A motor shaft turns an encoder spindle that is never quite in line with it. This small part joins the two.

- Two 18 mm ends face each other, 1.6 mm apart. Each has a slot across it, 4 mm wide and 2.5 mm deep, with a 0.3 mm chamfer along its mouth; the slots cross at 90°.
- Each slot has a 2.5 mm hole, 2 mm deeper than its floor, 6.5 mm from the axis and 0.7 mm to one side of the slot's middle.
- No backlash up to 18 N mm, the most the encoder asks for when the motor accelerates.
- It must slide easily as the shafts wander, and put no thrust on the spindle.
- It may go together in one angular position only; either end may face the motor.
- Up to 3000 r/min, greased, in a warm housing. We need 20,000 a year.

Backlash would show directly as position error, yet a tight tongue would bind. So each tongue has one solid flank that drives, and springs that hold it there.

The part is moulded in glass-filled PPS, which stays stiff when warm. Two like tongues cross, each 17.4 mm long. Behind the 1.9 mm drive beam, slits free two fingers 0.8 mm thick. Their pads stand 0.1 mm proud of the slot's width and press with about 2.7 N each. Two fingers acting at about 8 mm hold 43 N mm, over twice the 18 asked, and they follow the flank as it wears.

Tongues are 3.0 mm high from the middle plane, which leaves 0.3 mm at each slot's floor, so the shaft cannot push on the spindle through them. Friction still passes a little: the fingers press each tongue between the slot's walls with 5.4 N, and greased, at a friction of about 0.15, it slides at 2 × 5.4 × 0.15 = 1.6 N. That is the most thrust the spindle can feel, but it misses the brief, which asks for none, and no sprung tongue slides without friction. The buyer must be asked for a limit instead: 2 N would do, since the spindle's bearings are preloaded with 10 N and stay free of play. A 1.6 mm peg on each tongue drops into the offset hole. Turned half round, the tongue stands on its peg and will not go in. The sliding flanks have no draft.

The model, in FreeCAD:

```python
"""Oldham slider. Two like tongues that cross; either goes into the shaft, and the slots are greased."""

import math
import FreeCAD as App
import Part
from FreeCAD import Vector

TAIL_END = 101.1
SPINDLE_FRONT = 102.7
KEY_W = 4
KEY_DEPTH = 2.5
TONGUE_LENGTH, TONGUE_BEAM, FINGER_T, FINGER_GAP, FINGER_PAD, FINGER_PRELOAD = 17.4, 1.9, 0.8, 0.25, 2, 0.1
SLIDER_PLAY = 0.3  # end play at each slot's floor keeps thrust off the encoder
KEY_PEG_D = 1.6
KEY_PEG_H = 1.5
KEY_HOLE_AT = (6.5, -0.7)


def lean(height, angle):
    """What a drafted wall gains over its height."""
    return height * math.tan(math.radians(angle))


def rounded_block(length, width, height, corner, radius):
    """A box from its low corner, with its upright edges rounded."""
    box = Part.makeBox(length, width, height, corner)
    upright = [e for e in box.Edges if abs(e.tangentAt(e.FirstParameter).z) > 0.9]
    return box.makeFillet(radius, upright)


SLIDER_Z = (TAIL_END + SPINDLE_FRONT) / 2
# from the shaft's tongue or slot to the spindle's
CROSSED = App.Placement(Vector(), App.Rotation(Vector(1, 0, 0), 180) * App.Rotation(Vector(0, 0, 1), -90))
TONGUE_H = SLIDER_Z - TAIL_END + KEY_DEPTH - SLIDER_PLAY


def slider_tongue():
    """Along x, below z = 0: a beam with the drive flank and the peg, and a spring finger with a pad toward each end."""
    half, end = KEY_W / 2, TONGUE_LENGTH / 2
    back, beam = half - FINGER_GAP, TONGUE_BEAM - half
    slit = back - FINGER_T - beam
    body = rounded_block(TONGUE_LENGTH, half + back, TONGUE_H, Vector(-end, -half, -TONGUE_H), 0.3)
    slots, pads = [], []
    for side in (-1, 1):
        tip = side * (half + 0.1)
        start = side * (half + 0.1 + slit / 2)
        outside = side * (end + 1)
        low, high = Vector(start, beam, 0), Vector(start, beam + slit, 0)
        arc = Part.Arc(high, Vector(tip, beam + slit / 2, 0), low).toShape()
        sides = Part.makePolygon([low, Vector(outside, beam, 0), Vector(outside, beam + slit, 0), high])
        slots.append(Part.Face(Part.Wire([arc] + sides.Edges)).extrude(Vector(0, 0, -TONGUE_H)))
        corner = Vector(side * (end - FINGER_PAD / 2) - FINGER_PAD / 2, half + FINGER_PRELOAD - FINGER_T, -TONGUE_H)
        pads.append(rounded_block(FINGER_PAD, FINGER_T, TONGUE_H, corner, 0.3))
    peg = Part.makeCone(
        KEY_PEG_D / 2,
        KEY_PEG_D / 2 + lean(KEY_PEG_H, -5),
        KEY_PEG_H,
        Vector(KEY_HOLE_AT[0], TONGUE_BEAM / 2 - half, -TONGUE_H),
        Vector(0, 0, -1),
    )
    return body.cut(slots).multiFuse(pads + [peg]).removeSplitter()


tongue = slider_tongue()

result = tongue.fuse(tongue.transformed(CROSSED.toMatrix())).removeSplitter()
Part.show(result)
```
